This part pushes a packet down out of a tunnel into an open carton, 47 times a minute.

- Datum: the tunnel's centreline and the underside of the parked pusher.
- Tunnel: 23 x 47 mm inside. Packets are 22 x 46 mm and 85 mm high, and wait with their tops at least 4 mm below the datum.
- Stroke: 192 mm down in use, 200 mm at most. In an overrun the ram that carries the arm meets a rubber buffer, 15 mm high, at 203 mm, and its carriage meets the solid stop behind the buffer at 209.3 mm.
- An arm, 36 mm wide and 25 mm thick, carries it from above by two M5 x 40 screws, 20 mm apart along the tunnel's 47 mm. The arm reaches in over one of the tunnel's long walls, which end 12 mm above the datum.
- While it is down, the next packet in the queue presses against its side, and must neither enter the tunnel nor be scuffed.
- Force: 300 N, with peaks of 900 N.
- Keep it light, as it is lifted again every cycle.
- 40 a year.

The length comes from the arm. At the full 200 mm of stroke the arm must still stay above walls that end 12 mm over the datum, so the pusher has to be longer than 212 mm. But 215 mm would be too short for an overrun: the arm would touch the walls at 215 - 12 = 203 mm, just as the ram meets its buffer, so the walls would take the blow. I make it 225 mm, which leaves 13 mm at the full stroke, and 21 mm at the working stroke. The arm would touch the walls only at 225 - 12 = 213 mm, and the solid stop holds the ram at 209.3 mm, even if 900 N squeezes the buffer that far. That still leaves 3.7 mm. I ask the ram's designer to make the ram 10 mm longer too, 770 mm between its shoulders: otherwise the pusher would park 10 mm below the datum, in the packets' way.

It is a plain block, sawn from acetal bar and milled smooth on its sides. Its flat side doubles as the gate for the queue: it fills the tunnel's mouth while it is down, and packets slide along acetal without scuffing. A separate gate would need its own drive. A sharp lower edge on the queue's side would scrape up the next packet as the pusher lifts, so both short lower edges are rounded to 2 mm, and the pusher fits either way round.

The section is 22 x 42 mm, which leaves 0.5 mm and 2.5 mm to the tunnel's walls. Between the rounded edges, 22 x 38 mm lies flat on the packet and covers most of its top. Even 900 N is only 900 / (22 x 38) = 1.1 MPa. It weighs 0.29 kg, about half as much as in aluminium.

Two M5 threads in the top, 20 mm apart and 18 mm deep, hold it to the arm and keep it from turning.

The part in CadQuery (millimetres):

```python
"""Pusher. While it is down, its side holds back the next packet."""

import cadquery as cq

SHOE_HOLE_Y = 10
PUSHER = (22, 42, 225)  # so long that in an overrun the ram's stop acts before the arm meets the tunnel's walls
PUSHER_EDGE_R = 2
PITCH = {3: 0.5, 4: 0.7, 5: 0.8, 6: 1, 8: 1.25, 10: 1.5, 12: 1.75, 16: 2}


def tap(face, spots, m, depth):
    """Blind threads, drilled three pitches deeper."""
    return face.pushPoints(spots).cboreHole(m - PITCH[m], m, depth, depth + 3 * PITCH[m])


part = (
    cq.Workplane("XY")
    .box(*PUSHER, centered=(True, True, False))
    .faces("<Z")
    .edges("|X")
    .fillet(PUSHER_EDGE_R)  # the short lower edges, which slide up the next packet
)
part = tap(part.faces(">Z").workplane(), [(0, y) for y in (-SHOE_HOLE_Y, SHOE_HOLE_Y)], 5, 18)

result = part
```
